In each pole of a 12 kV circuit breaker, a cast-resin rod pushes the moving contact shut. This fitting joins the rod's upper end to the contact's copper stem and clamps the current path there. Heights count from the rod's end.

- Rod: resin, 32 mm across, cast round the fitting.
- Stem: M12 thread, 24 mm deep, beginning at 72 mm.
- Clamped under the stem: a conical washer (3 mm, from 53 mm up), a braid end (8 mm) and the floor of a copper block (8 mm).
- The braid's fixed end lies lower, from 17 to 25 mm with the contact open; the fitting rises 9 mm as the contact shuts. The fitting passes through its 22 mm hole and must not touch it.
- Push: 2,330 N; 10,000 operations.
- It is tightened from below, and no torque may pass through the resin.
- Closed room, out of the rain, −40 to 40 °C.
- 3,600 a year.

The stud has three jobs along its length: to hold in resin, to reach past the braid's fixed end, and to clamp. It is turned in one piece from C45 steel and zinc plated.

The anchor is 18 mm across and 26 mm deep. A 16 mm waist keeps it from pulling out, and its end is rounded so as not to start a crack. The push of 2,330 N on its 254 mm² is 9 N/mm² in the resin.

The 18 mm shank leaves 2 mm all round in the braid's hole. It ends in a shoulder at 53 mm, which presses on the washer. The M12 thread is 41 mm long: 19 mm pass through the clamped pack and 22 mm engage in the stem, 2 mm short of the thread's end, so the shoulder clamps first.

Two flats, 15 mm apart, lie just above the resin and below the braid. A spanner there turns steel, and the rod carries no torque. Until the mechanism is fitted, air pressure holds the vacuum contact shut. The braid then begins at 8 mm and leaves only 5 mm of the flats free, too little for a common spanner. So the rod is first drawn down 9 mm, against about 125 N, and held there while the stud is tightened.

The part in CadQuery (millimetres):

```python
"""Rod stud. Cast into the rod, and screwed into the moving stem by two spanner flats"""

import cadquery as cq

LEAD_IN = 0.5
WAIST = (14, 8)
STEM_Z = 348
SHUNT_T = 8
ROD_TOP_Z = 284
ROD_THREAD = 12
STUD_D = 18
STUD_DEPTH = 26
STUD_THREAD_L = 41
STEM_WASHER = (29, 13, 3)  # DIN 6796 M12, drawn flat
STUD_SHOULDER = STEM_Z - SHUNT_T - STEM_WASHER[2] - ROD_TOP_Z
STUD_FLATS, STUD_FLATS_Z, STUD_FLATS_L = 15, 3, 10

r, thread_r = STUD_D / 2, ROD_THREAD / 2
top = STUD_SHOULDER + STUD_THREAD_L
near, far = (edge - STUD_DEPTH for edge in WAIST)

# What is cast into resin, below z = 0: a waist against pulling, a round end. The knurl against turning is not drawn.
stud = (
    cq.Workplane("XZ")
    .moveTo(0, -STUD_DEPTH)
    .lineTo(r - 3, -STUD_DEPTH)
    .tangentArcPoint((r, -STUD_DEPTH + 3), relative=False)
    .lineTo(r, far)
    .lineTo(r - 1, far + 1)
    .lineTo(r - 1, near - 1)
    .lineTo(r, near)
    .lineTo(r, STUD_SHOULDER)
    .lineTo(thread_r, STUD_SHOULDER)
    .lineTo(thread_r, top - LEAD_IN)
    .lineTo(thread_r - LEAD_IN, top)
    .lineTo(0, top)
    .close()
    .revolve(360, (0, 0, 0), (0, 1, 0))
)

flats = (
    cq.Workplane("XY", origin=(0, 0, STUD_FLATS_Z))
    .rarray(1, STUD_FLATS + STUD_D, 1, 2)
    .box(STUD_D, STUD_D, STUD_FLATS_L, centered=(True, True, False))
)

result = stud.cut(flats)
```
